The helper who dresses the wearer of a walking suit has to find the belt's free tail among other black straps, by eye and by touch. This piece marks it. It sits on the back of 50 mm webbing, 1.5 mm thick, centred 10 mm beyond the end of the buckle. It may cover the upper half of the webbing, from its centre line to its edge, and stand up to 10 mm past that edge. Only fingers load it. A second one goes on the seat of the leggings, so ten are needed a year. Sweat and washing must not harm it.

A short piece of 1.5 mm webbing does this and goes under the same needle as the belt. It is cut to length, with no tool of its own, and is red against the dark straps.

The sewn part is 25 mm long, which is just the distance from the belt's centre line to its upper edge. Beyond the edge a 6 mm end leans out by 20°, so a fingertip running along the belt meets it. At 15 mm wide it is about as broad as that fingertip. The blank is 32 mm long in all.

One thing is asked of the belt's designer: to move the 45° fold in which the worn tail turns down. On the centre line it starts 21.5 mm beyond the buckle, and it runs through the tab's place: at the tab's middle, flat webbing reaches only 11.5 mm above the centre line, not 25. The tab's far edge is 17.5 mm beyond the buckle and runs 25 mm up the webbing, so the fold must start at least 17.5 + 25 = 42.5 mm beyond the buckle, 21 mm farther out. The tab is sewn on while the tail lies flat, and keeps its shape. The model below holds only the tab, not the tail or its fold.

The model, in CadQuery:

```python
"""Belt tab. Origin on the belt's centre line; x up to the belt's upper edge, z away from the wearer."""

import math
import cadquery as cq

WEB_T = 1.5

# red tab on the tail, beyond the buckle's bar
width = 15
run = 25
angle = 20
radius = WEB_T  # inner radius of the fold
end_run = 6


def round_fold(r, a):
    """A point on the fold's section, at radius r and a degrees round from its start."""
    a = math.radians(a)
    return (run + r * math.sin(a), WEB_T + radius - r * math.cos(a))


result = (
    cq.Workplane("XZ")
    .moveTo(0, 0)
    .lineTo(run, 0)
    .threePointArc(round_fold(radius + WEB_T, angle / 2), round_fold(radius + WEB_T, angle))
    .polarLine(end_run, angle)
    .polarLine(WEB_T, angle + 90)
    .lineTo(*round_fold(radius, angle))
    if False
    else cq.Workplane("XZ")
    .polyline([(0, WEB_T), (0, 0), (run, 0)])
    .threePointArc(round_fold(radius + WEB_T, angle / 2), round_fold(radius + WEB_T, angle))
    .polarLine(end_run, angle)
    .polarLine(WEB_T, angle + 90)
    .polarLine(end_run, angle + 180)
    .threePointArc(round_fold(radius, angle / 2), round_fold(radius, 0))
    .close()
    .extrude(width / 2, both=True)
)
```
